The elbow of a robot arm turns through 240° and must meet a rubber buffer 1.5° beyond either end. The buffers are on the lower arm. Design what hits them, on the upper arm's side; 600 a year.

Datum is the elbow axis and the outer face of the reducer's flange. The flange has 13.5 mm holes on a 400 circle, 11.25° apart, with M12 threads in the housing behind. Inside them the reducer's body stands up, 360 across. About 90 mm is free above the flange.

The buffers are 36 across and 20 high and point along the circle. Their centres are at radius 204, 34 above the flange. Their seats lie 299° apart, measured through the space in which your part travels.

At its peak the drive gives 24 kNm, so one buffer passes on 118 kN once it is squashed.

Of the 299° between the buffers' seats, the travel with its margins takes 243°. That leaves 56° for the stop and the height of both buffers. So it is a curved block with each end face set 20 mm back from a radial line at 28°, and the buffers meet it flat.

The block is about 40 mm wide, between the reducer's body and a radius of 224. It is 50.8 thick, so its faces back nearly the whole buffer, whose middle is 34 up. That is a plain profile in one thickness, flame-cut from S355 plate, with the holes drilled in a jig.

Four of the reducer's own screws, in longer form, pass through it, so the flange needs no new threads. At 65 kN each and a friction of 0.15 they hold 39 kN. A full blow therefore shifts the block by up to 1.5 mm until the screws bear in shear, with about 20 kN each on average. But the blow passes 32 mm beside the middle of the four and also twists the block, with 3.7 kNm. The screw nearest the struck end so gets 49 kN, or about 40 kN after its share of the friction. Its plain 12 mm shank, in class 12.9, shears at about 80 kN. I accept that for a stop outside the normal travel.

The part in CadQuery (millimetres):

```python
"""Elbow stop."""

import math
import cadquery as cq

CASE_RING = (200, 32)  # pitch radius and number of the reducer's case screws
CLEARANCE = 13.5  # M12
DAMPER_HIGH = 20
ELBOW_STOP_HALF = 28
T = 50.8


def arcs(circles):
    """An outline runs anticlockwise like a belt round circles (u, v, r), hollow where r is negative.
    Gives start, middle and end of the arc on each circle."""
    normals = [math.atan2(b[1] - a[1], b[0] - a[0]) - math.acos((a[2] - b[2]) / math.dist(a[:2], b[:2]))
               for a, b in zip(circles, circles[1:] + circles[:1])]
    found = []
    for k, (u, v, r) in enumerate(circles):
        sweep = (normals[k] - normals[k - 1]) % math.tau - (math.tau if r < 0 else 0)
        turns = [normals[k - 1] + sweep * share for share in (0, 0.5, 1)]
        found.append([(u + r * math.cos(t), v + r * math.sin(t)) for t in turns])
    return found


def outline(circles):
    bends = arcs(circles)
    sketch = cq.Workplane("XY").moveTo(*bends[0][0]).threePointArc(*bends[0][1:])
    for start, middle, end in bends[1:]:
        sketch = sketch.lineTo(*start).threePointArc(middle, end)
    return sketch.close()


def both_sides(half):
    """Completes an outline that is symmetric about its first axis."""
    return half + [(u, -v, r) for u, v, r in reversed(half) if v]


half_angle = math.radians(ELBOW_STOP_HALF)
low = -DAMPER_HIGH - 3
ELBOW_STOP_ENDS = [(r * math.cos(half_angle) - low * math.sin(half_angle),
                    r * math.sin(half_angle) + low * math.cos(half_angle), 3) for r in (219, 187)]
ELBOW_STOP = both_sides([(84, 0, 140), *ELBOW_STOP_ENDS, (24, 0, -160)])

# The four case screws nearest the x axis pass through the stop
pitch = 360 / CASE_RING[1]

result = (
    outline(ELBOW_STOP)
    .extrude(T)
    .faces(">Z")
    .workplane(origin=(0, 0, 0))
    .polarArray(CASE_RING[0], -1.5 * pitch, 3 * pitch, 4)
    .hole(CLEARANCE)
)
```
